Four uprights carry the lid of a small rover. Users lift the whole machine by that lid, which pulls each upright with 14 N. Measure from the upright's axis at the deck's top face, in mm.
- Deck: 3 thick, with a slot 12.4 long (fore and aft) and 5.4 wide on the axis.
- One M3 thread under the deck, 11 inboard of the axis, is the only fixing there. It is driven from above.
- Lid: underside at 120, with a 4.5 hole on the axis. It is taken off often, by an M4 cap nut on top.
- Near the deck, other equipment starts 17 inboard of the axis and 8 fore or aft of it; from 48 up, it starts 11 inboard. The wheels start 23 outboard.
- The same piece must serve all four corners.
- Outdoor use, dry. 400 a year.

With a single screw at the bottom, the upright needs something else to stop it turning. A key, 12 x 5 mm and 2.5 mm deep, drops into the deck's slot, and a foot 5 mm thick reaches 15 mm inboard to the screw.

A pull of 14 N tries to tip the foot about its toe: 14 x 11 / 4 = 39 N there, which bends the section at the screw hole by 154 N mm. Over 36 mm³ that is about 4 MPa.

Layers that part under this pull are the real danger. The post is therefore printed lying on its side, in PETG, so that the layers run along the shaft and round into the foot. A 45 degree web fills the corner.

The shaft is 12 x 9 mm with 1.5 mm chamfers. A 5 mm hole in its top takes a heat-set M4 stud, so the lid's nut works on metal thread. The shape is symmetrical fore and aft, and a half turn suits it to the other side.

The model, in build123d:

```python
"""Post."""

from build123d import *

UP = (Align.CENTER, Align.CENTER, Align.MIN)
M3_CLEAR = 3.4
INSERT_DEPTH = 7.5
POST_L = 12
POST_W = 9
POST_H = 120
POST_EDGE = 1.5
FOOT_REACH, FOOT_H, FOOT_SCREW = 15, 5, 11
KEY_W, KEY_H = 5, 2.5
STUD_D = 5

with BuildPart() as post:
    Box(POST_L, POST_W, POST_H, align=UP)
    chamfer(post.edges().filter_by(Axis.Z), POST_EDGE)
    with BuildSketch(Plane.YZ):
        Polygon((0, 0), (0, FOOT_H + POST_W / 2 + 3), (-POST_W / 2 - 3, FOOT_H), (-FOOT_REACH, FOOT_H), (-FOOT_REACH, 0), align=None)
        Rectangle(KEY_W, KEY_H, align=(Align.CENTER, Align.MAX))
    extrude(amount=POST_L / 2, both=True)
    chamfer(post.edges().group_by(Axis.Z)[0], 0.5)
    with Locations((0, -FOOT_SCREW)):
        Hole(M3_CLEAR / 2)
    with Locations((0, 0, POST_H)):
        Hole(STUD_D / 2, INSERT_DEPTH)  # for the lid's stud

result = post.part
```
